Between a 17-tooth brass pinion and a 50-tooth acetal wheel, both module 1.5, 20° and 12 mm wide, a camera head's pan drive needs an intermediate gear. Pinion and wheel axes are 70.65 mm apart, and the gear's axis lies on the line between them. It turns on a fixed 8 mm stud through a sintered bronze bush, 10 mm outside and 12 mm long. Teeth carry 147 N in normal running and 307 N when the drive's overload clutch slips. The gears are open to the weather and run dry. One goes into each of 60 heads a year.

The two pitch radii, 12.75 and 37.5 mm, leave 70.65 - 50.25 = 20.4 mm between the pitch circles. Thirteen teeth of module 1.5 make 19.5 mm. A profile shift of 0.3 module adds 0.45 mm on each side and fills the gap exactly.

The shift has a second use. A 20° gear with 13 teeth would be undercut at its roots; about 0.24 module is enough to prevent that.

This is the smallest gear and each of its teeth works twice a turn, so I hob it from stainless steel, which also stands the weather. At 307 N the root stress is about 307 / (12 x 1.5 x 0.3) = 57 MPa.

Both meshes push the gear the same way, so the bush carries 2 x 147 = 294 N, or 3.1 MPa on 8 x 12 mm. The bore is reamed to 10 mm for the bush, leaving 3.3 mm of metal under the teeth.

CAD program (CadQuery, mm):

```python
"""Idler."""

import math
import cadquery as cq

MODULE = 1.5
WHEEL_TEETH, PINION_TEETH, IDLER_TEETH = 50, 17, 13
SHIFT = {WHEEL_TEETH: 0, PINION_TEETH: 0, IDLER_TEETH: 0.3}  # keeps the small idler free of undercut
BACKLASH = {WHEEL_TEETH: 0.08, PINION_TEETH: 0.04, IDLER_TEETH: 0.04}  # a hot wheel takes 0.07; both centre distances are adjusted at assembly
MESH_R = {teeth: MODULE * (teeth / 2 + shift) for teeth, shift in SHIFT.items()}
WHEEL_W = 12
IDLER_BORE = 10


def polar(radius, degrees):
    return radius * math.cos(math.radians(degrees)), radius * math.sin(math.radians(degrees))


def gear_outline(teeth):
    """Involute spur gear, 20 degrees, with a tooth on +x."""
    pressure = math.radians(20)
    pitch = MODULE * teeth / 2
    base, tip, root = pitch * math.cos(pressure), MESH_R[teeth] + MODULE, MESH_R[teeth] - 1.25 * MODULE
    involute = lambda angle: math.tan(angle) - angle
    at_pitch = (MODULE * (math.pi / 2 + 2 * SHIFT[teeth] * math.tan(pressure)) - BACKLASH[teeth]) / (2 * pitch) + involute(pressure)
    half = lambda radius: math.degrees(at_pitch - involute(math.acos(min(1, base / radius))))
    foot = max(base, root + 0.25 * MODULE)
    flank = [(radius, half(radius)) for radius in (foot, MESH_R[teeth], tip)]
    heel, step = half(foot) + math.degrees(0.2 * MODULE / root), 360 / teeth
    outline = cq.Workplane("XY").moveTo(*polar(root, heel - step))
    for middle in (k * step for k in range(teeth)):
        rising = [polar(radius, middle - angle) for radius, angle in flank]
        falling = [polar(radius, middle + angle) for radius, angle in reversed(flank)]
        outline = (
            outline.lineTo(*polar(root, middle - heel))
            .lineTo(*rising[0])
            .threePointArc(rising[1], rising[2])
            .lineTo(*falling[0])
            .threePointArc(falling[1], falling[2])
            .lineTo(*polar(root, middle + heel))
        )
    return outline.close()


idler = (
    gear_outline(IDLER_TEETH)
    .extrude(WHEEL_W)
    .faces(">Z")
    .workplane(origin=(0, 0, 0))
    .hole(IDLER_BORE)
)

result = idler
```
